The arm of a jib crane swings on a fixed upright pin, and this part joins the arm to the pin's two bushes. Heights are from its lower end.
- Bushes: one pressed in at each end, 58.08 mm outside and 40 mm long, with a 75 × 5 mm flange outside the end.
- Each bush has a grease groove round its outside, 20 mm from the end; grease must get in from outside by an M6 nipple.
- The bracket's faces are 535.5 mm apart. Both flanges, an 11 mm friction stack and at least 2 mm of free gap must fit there too.
- The arm is welded on from 5 to 300 mm, and a lug from 461 to 506 mm.
- Tilting moment: 3.5 kNm in the test, 7.2 kN at each bush.
- 100 a year.

Welding the arm on will pull any finished bore out of line, so the part must leave metal to bore afterwards. DN 65 pipe in S235, 76.1 mm outside with a 10 mm wall, has a 56.1 mm bore. Opening the ends to 58 mm takes about 1 mm a side and gives two true seats, each 42 mm deep for a 40 mm bush. That holds only for pipe near its nominal wall: one 12.5% thin, which the mill may deliver, has a 58.6 mm bore and would never clean up. So measure the pipe before welding, and use only lengths whose bore is 57 mm or less at both ends, which leaves at least 0.5 mm a side.

The length is what the bracket leaves: 535.5 − 10 − 11 − 2.5 = 512 mm.

Bending is worst at the top of the arm's welds, about 194 mm below the middle of the upper bush: 7.2 kN × 194 mm over a section modulus of 30,500 mm³ is 46 MPa.

The nipple holes sit 20 mm from each end, over the bushes' grooves, and 90° from the arm, where a grease gun can reach. Each has a 12 mm spot face, so that the drill starts square on the round wall and the nipple's hexagon has a flat under it; the nipple's taper thread does the sealing.

CAD program (FreeCAD, mm):

```python
"""Pivot tube. The arm points to -X; a grease nipple on the +Y side feeds each bush."""

import FreeCAD as App
import Part
from FreeCAD import Vector

TUBE_D, TUBE_WALL, TUBE_L = 76.1, 10, 512  # pipe DN 65
BUSH_SEAT = 58
BUSH_L = 40
GREASE_AT = 20

Y = Vector(0, 1, 0)
TUBE_BORE, SEAT_L, GREASE_Z = TUBE_D - 2 * TUBE_WALL, BUSH_L + 2, (GREASE_AT, TUBE_L - GREASE_AT)
NIPPLE_SEAT_D, NIPPLE_Y = 12, TUBE_D / 2 - 0.6


def tube_blank():
    seat_r, chamfer = BUSH_SEAT / 2, 1
    tube = Part.makeCylinder(TUBE_D / 2, TUBE_L)
    tube = tube.cut(Part.makeCylinder(TUBE_BORE / 2, TUBE_L))
    for z in (0, TUBE_L - SEAT_L):
        tube = tube.cut(Part.makeCylinder(seat_r, SEAT_L, Vector(0, 0, z)))
    tube = tube.cut(Part.makeCone(seat_r + chamfer, seat_r, chamfer))
    tube = tube.cut(Part.makeCone(seat_r, seat_r + chamfer, chamfer, Vector(0, 0, TUBE_L - chamfer)))
    return tube


tube = tube_blank()
for z in GREASE_Z:
    point = Vector(0, NIPPLE_Y, z)
    tube = tube.cut(Part.makeCylinder(6 / 2, TUBE_WALL, point - Y * TUBE_WALL, Y))
    tube = tube.cut(Part.makeCylinder(NIPPLE_SEAT_D / 2, 1, point, Y))

result = tube.removeSplitter()
Part.show(result)
```
